Two of these hold the hinge pins of a pool robot's lid, hidden under the body's rear rim. Datum: the pin's axis, midway along the pin.

- Pin: 4 mm diameter, 28 mm long, fixed in the lid's arm and turning in this part.
- Lid arm: 19.4 mm wide at the pin, centred; it swings 90°.
- Body: two bosses hang from above at ±19 mm along the axis. Their faces lie 11 mm below it, with 2.9 mm pilot holes. The driver comes from below.
- The body's rear wall passes about 6 mm behind the axis, and about 5 mm behind it at 5 mm above the pin's outer end.
- Load: 160 N forward on the pin, when the open lid is pushed against its stop.
- Always wet, with chlorine or salt.
- 60,000 a year, two per robot.

The 160 N load and constant water suit glass-filled PP, which stays stiff when wet. Injection moulding forms the base and both ears together, and one side pin cores both eyes in line.

The base is 47 × 11.2 × 4 mm and is screwed up against the bosses. Two ears rise 16 mm from it, with about 0.3 mm of play on each side of the arm. Their outer faces stand 28 mm apart, as long as the pin. The eyes are 4.25 mm, so the pin turns here and not in the lid.

Each ear takes 80 N, 11 mm above the base. Its root is 4.2 × 10.8 mm, so the stress is 880 / 82 ≈ 11 MPa. The ears end 5 mm above the axis, and their upper corners are rounded by 4 mm, which keeps them clear of the wall.

The model, in FreeCAD:

```python
"""Hinge clevis. Carries one hinge pin under the shell's rear rim. Its origin is the pivot."""

import math
import FreeCAD as App
import Part
from FreeCAD import Vector

FINE_DRAFT = 0.6
SIDES = (1, -1)  # left, right
CLEAR = {2.9: 3.2, 3.5: 3.9, 4.2: 4.6}
HINGE_Z = 245
ARM_W = 20
CLEVIS_SEAT, CLEVIS_T, CLEVIS_SCREW, HINGE_PIN = 234, 4, 19, (4, 28)
CLEVIS_EAR_R = 4


def lean(height, draft=FINE_DRAFT):
    return abs(height) * math.tan(math.radians(draft))


def rectangle(width, length, z, r=0):
    x, y = width / 2, length / 2
    if not r:
        return Part.makePolygon([Vector(-x, -y, z), Vector(x, -y, z), Vector(x, y, z), Vector(-x, y, z), Vector(-x, -y, z)])
    up = Vector(0, 0, 1)
    return Part.Wire([
        Part.makeLine(Vector(-x + r, -y, z), Vector(x - r, -y, z)),
        Part.makeCircle(r, Vector(x - r, -y + r, z), up, 270, 360),
        Part.makeLine(Vector(x, -y + r, z), Vector(x, y - r, z)),
        Part.makeCircle(r, Vector(x - r, y - r, z), up, 0, 90),
        Part.makeLine(Vector(x - r, y, z), Vector(-x + r, y, z)),
        Part.makeCircle(r, Vector(-x + r, y - r, z), up, 90, 180),
        Part.makeLine(Vector(-x, y - r, z), Vector(-x, -y + r, z)),
        Part.makeCircle(r, Vector(-x + r, -y + r, z), up, 180, 270),
    ])


def pad(width, length, height, r=0, draft=FINE_DRAFT):
    """A drafted block that stands on z = 0, or hangs from it if its height is negative."""
    less = lean(height, draft)
    foot = rectangle(width, length, 0, r)
    end = rectangle(width - 2 * less, length - 2 * less, height, max(r - less, 0.3) if r else 0)
    return Part.makeLoft([foot, end], True, True)


def pin(d, depth, base, axis=Vector(0, 0, 1)):
    """A plain hole, as a core pin leaves it."""
    return Part.makeCylinder(d / 2, depth, base, axis)


seat = CLEVIS_SEAT - HINGE_Z
clevis = pad(2 * CLEVIS_SCREW + 9, 11.2, CLEVIS_T, 2).translated(Vector(0, 0, seat - CLEVIS_T))

ear_h = 5 - seat
ear = pad(4.2, 10.8, ear_h)
top_edges = [e for e in ear.Edges if e.CenterOfMass.z > ear_h - 0.01 and abs(e.CenterOfMass.y) > 1]
ear = ear.makeFillet(CLEVIS_EAR_R, top_edges)
clevis = clevis.multiFuse([ear.translated(Vector(s * (ARM_W / 2 + 2), 0, seat)) for s in SIDES]).removeSplitter()

clevis = clevis.cut(pin(HINGE_PIN[0] + 0.25, 2 * ARM_W, Vector(-ARM_W, 0, 0), Vector(1, 0, 0)))
for s in SIDES:
    clevis = clevis.cut(pin(CLEAR[3.5], CLEVIS_T, Vector(s * CLEVIS_SCREW, 0, seat - CLEVIS_T)))

result = clevis
Part.show(result)
```
